- Carries one rotor of a quadcopter. Four per aircraft, 4,000 a year; one spare should fit any corner, left or right.
- Datum: the hub screw (M3). A second M3 screw stands 24.5 mm out, the motor axis 127.5 mm out, all on one line.
- The root is clamped between two flat plates, which end 31 mm out.
- The aircraft's centre plane passes 15.25 mm inboard of the datum; the arm's line stands 35.5° off its normal. The opposite arm mirrors this one there. An M3 screw shared by both stands on that plane, square across from the datum.
- An M3 nut lies 10.6 mm out and 14.9 mm to the side on which the shared screw lies; clear it.
- Motor: four M3 on a 16 or 19 mm circle, shaft clip up to 8 mm, body up to 38 mm.
- Thrust 30 N upward, 1 mm movement at most. Hard landing 150 N.
- Outdoors, rain. The first set only proves fits on the ground.

Stiffness decides this part. In woven carbon/epoxy (55 GPa), 18 × 6 mm bends 0.6 mm under 30 N over the 103 mm beyond the outer screw; 5 mm sheet would bend 1.06 mm. The ground set is phenolic laminate, far too soft to fly. Both are routed from sheet, with the fibres along the arm.

The root flares to about 23 mm, which leaves 16.6 mm of material beside the outer screw hole: 31 MPa at full thrust, 155 MPa in the landing. The flare stops short of the nut beside it. The root then cranks to a 15 mm butt face, 0.05 mm short of the centre plane. A half-hole there lets the shared screw key both arms.

Four 3.2 mm slots at 45° take both bolt circles, round a 9 mm shaft relief. A pointed guard reaches 25 mm past the motor axis, beyond the motor's 19 mm radius, so it takes a knock on the arm's end before the motor does. Every cut goes straight through, so the arm turns over for the other side.

CAD program (CadQuery, mm):

```python
"""Arm. One shape for all four corners; two of them lie turned over."""

from math import cos, radians, sin
import cadquery as cq

ARM_T = 6
M3_CLEAR = 3.2
POST_X = 15.25
HUB_Y = 32.5
ARM_ANGLE = 35.5
ARM_L, ARM_W = 127.5, 18
OUTER_SCREW_AT = 24.5
FLARE_AT, EAR_AT, EAR_W, EAR_R = 31, 11.5, 23.4, 2.5  # the ear leaves room for the M3 nut beside the root
ROOT_AT, ROOT_SIDE, ROOT_HALF, ROOT_KNEE_X, ROOT_R = 9, 7, 7.5, 12.5, 3
ROOT_GAP = 0.1  # between the two roots of a pair
PAD_R, NECK_R, TIP_AT, TIP_R = 13.7, 16, 19, 6
MOTOR_CIRCLES, SHAFT_RELIEF_D = (16, 19), 9  # motor seat: 4 x M3 on a 16 or 19 mm circle
GUARD_FROM, GUARD_TO, GUARD_HALF, GUARD_R, GUARD_TIP_R = 9.7, 23, 6.5, 3, 2
ARM_COS, ARM_SIN = cos(radians(ARM_ANGLE)), sin(radians(ARM_ANGLE))


def on_arm(x, y):
    """A point of the frame's plan, along and across the rear right arm."""
    return (x - POST_X) * ARM_COS + (y - HUB_Y) * ARM_SIN, (y - HUB_Y) * ARM_COS - (x - POST_X) * ARM_SIN


def round_corners(body, points, radius):
    """Fillet the upright edges that stand on the given points of the plan."""
    edges = [body.edges(cq.selectors.NearestToPointSelector((x, y, ARM_T / 2))).val() for x, y in points]
    return body.newObject(edges).fillet(radius)


# Root: flared where the two plates clamp it, then cranked to butt on its neighbour at the centre line
inner_knee = ((ROOT_SIDE * ARM_COS - ROOT_HALF) / ARM_SIN, -ROOT_SIDE)
outer_knee = on_arm(ROOT_KNEE_X, HUB_Y + ROOT_HALF)
butt = [on_arm(ROOT_GAP / 2, HUB_Y + ROOT_HALF), on_arm(ROOT_GAP / 2, HUB_Y - ROOT_HALF)]
flares = [(FLARE_AT, ARM_W / 2), (FLARE_AT, -ARM_W / 2)]
ears = [(EAR_AT, EAR_W / 2), (EAR_AT, -EAR_W / 2)]
root = (ROOT_AT, -ROOT_SIDE)

# Motor pad and its pointed guard
lean = (PAD_R - TIP_R) / TIP_AT
rise = (1 - lean**2) ** 0.5
neck_x = ARM_L - (PAD_R**2 - (ARM_W / 2) ** 2) ** 0.5
necks = [(neck_x, ARM_W / 2), (neck_x, -ARM_W / 2)]
pad_x, tip_x = ARM_L + PAD_R * lean, ARM_L + TIP_AT + TIP_R * lean

arm = (
    cq.Workplane("XY")
    .moveTo(*necks[1])
    .threePointArc((ARM_L, -PAD_R), (pad_x, -PAD_R * rise))
    .lineTo(tip_x, -TIP_R * rise)
    .threePointArc((ARM_L + TIP_AT + TIP_R, 0), (tip_x, TIP_R * rise))
    .lineTo(pad_x, PAD_R * rise)
    .threePointArc((ARM_L, PAD_R), necks[0])
    .polyline(
        [flares[0], ears[0], outer_knee, butt[0], butt[1], inner_knee, root, ears[1], flares[1]],
        includeCurrent=True,
    )
    .close()
    .extrude(ARM_T)
)
arm = round_corners(arm, [outer_knee, inner_knee], ROOT_R)
arm = round_corners(arm, ears + [root], EAR_R)
arm = round_corners(arm, flares + necks, NECK_R)

motor_seat = cq.Workplane("XY", origin=(ARM_L, 0, 0))
shaft_relief = motor_seat.circle(SHAFT_RELIEF_D / 2).extrude(ARM_T)
motor_slots = (
    cq.Workplane("XY", origin=(ARM_L, 0, 0))
    .polarArray(sum(MOTOR_CIRCLES) / 4, 45, 360, 4)
    .slot2D((MOTOR_CIRCLES[1] - MOTOR_CIRCLES[0]) / 2 + M3_CLEAR, M3_CLEAR)
    .extrude(ARM_T)
)

guard_base = [(ARM_L + GUARD_FROM, -GUARD_HALF), (ARM_L + GUARD_FROM, GUARD_HALF)]
guard_tip = (ARM_L + GUARD_TO, 0)
guard = cq.Workplane("XY").polyline([guard_base[0], guard_tip, guard_base[1]]).close().extrude(ARM_T)
guard = round_corners(guard, guard_base, GUARD_R)
guard = round_corners(guard, [guard_tip], GUARD_TIP_R)

# Two screw holes, and half a hole in the butt for the centre screw that keys the pair
screws = (
    cq.Workplane("XY")
    .pushPoints([(0, 0), (OUTER_SCREW_AT, 0), on_arm(0, HUB_Y)])
    .circle(M3_CLEAR / 2)
    .extrude(ARM_T)
)

result = arm.cut(shaft_relief).cut(motor_slots).cut(guard).cut(screws)
```
